Purpose: a stop for the magnets at each end of a motor's rotor, so that none can creep out along the shaft. Two per motor, 200,000 a year.

The rotor's core is 23.5 mm across and sits on a shaft knurled to 16.06 mm. Its magnets lie round it, from radius 11.75 to 14.95 in their middle and to 13 at their edges; a wrap brings the rotor to 30.2 mm across. On the core's end face two pegs, 1.2 mm across, stand 0.2 mm proud at 9.9 mm from the axis, opposite each other. At right angles to them, on the same circle, two guide pins for 1.6 mm holes pass through during pressing.

The front plate is held between the core and a collar on the shaft, 19 mm across, so its thickness also sets the core's place along the shaft. The collar covers the inner 0.4 mm of that plate's guide holes, and the guide pins stop there.

The rear bearing, whose outer ring stands still, begins 2 mm from the core. The plate must not short the magnets' field. Speed is up to 6000 rpm.

An ordinary steel plate would lead flux from one magnet to the next across their ends, so I take 304 stainless, which is nearly non-magnetic. It is a flat stamping, tumbled to take off the burr.

The thickness is 0.91 mm. That leaves 1.09 mm to the standing bearing ring. The bore is 16 mm and grips the knurl by 0.06 mm, so the plate needs no other fixing.

At 27 mm across, it covers the inner 1.75 mm of each magnet, including the whole depth of its thin edges, and stays well inside the rotor's outline.

Four equal holes of 1.6 mm lie on the 9.9 mm circle. Two pass the guide pins. The other two clear the core's raised pegs; without them the plate would stand 0.2 mm off the core.

CAD program (build123d, mm):

```python
"""Rotor end plate. Its holes take the guide pins and the core's raised pegs."""

import math
from build123d import *

CORE_BORE = 16
CORE_HOLE_R = 9.9
CORE_HOLE_D = 1.6
PLATE_D = 27
PLATE_T = 0.91
BOTTOM = (Align.CENTER, Align.CENTER, Align.MIN)


def polar(r, angle):
    return r * math.cos(math.radians(angle)), r * math.sin(math.radians(angle))


CORE_GUIDES = [polar(CORE_HOLE_R, a) for a in (0, 180)]
CORE_LOCKS = [polar(CORE_HOLE_R, a) for a in (90, 270)]


def ring(bore, outside, height):
    with BuildPart() as part:
        Cylinder(outside / 2, height, align=BOTTOM)
        Cylinder(bore / 2, height, align=BOTTOM, mode=Mode.SUBTRACT)
    return part.part


with BuildPart() as plate:
    add(ring(CORE_BORE, PLATE_D, PLATE_T))
    with Locations(*CORE_GUIDES, *CORE_LOCKS):
        Cylinder(CORE_HOLE_D / 2, PLATE_T, align=BOTTOM, mode=Mode.SUBTRACT)

result = plate.part
```
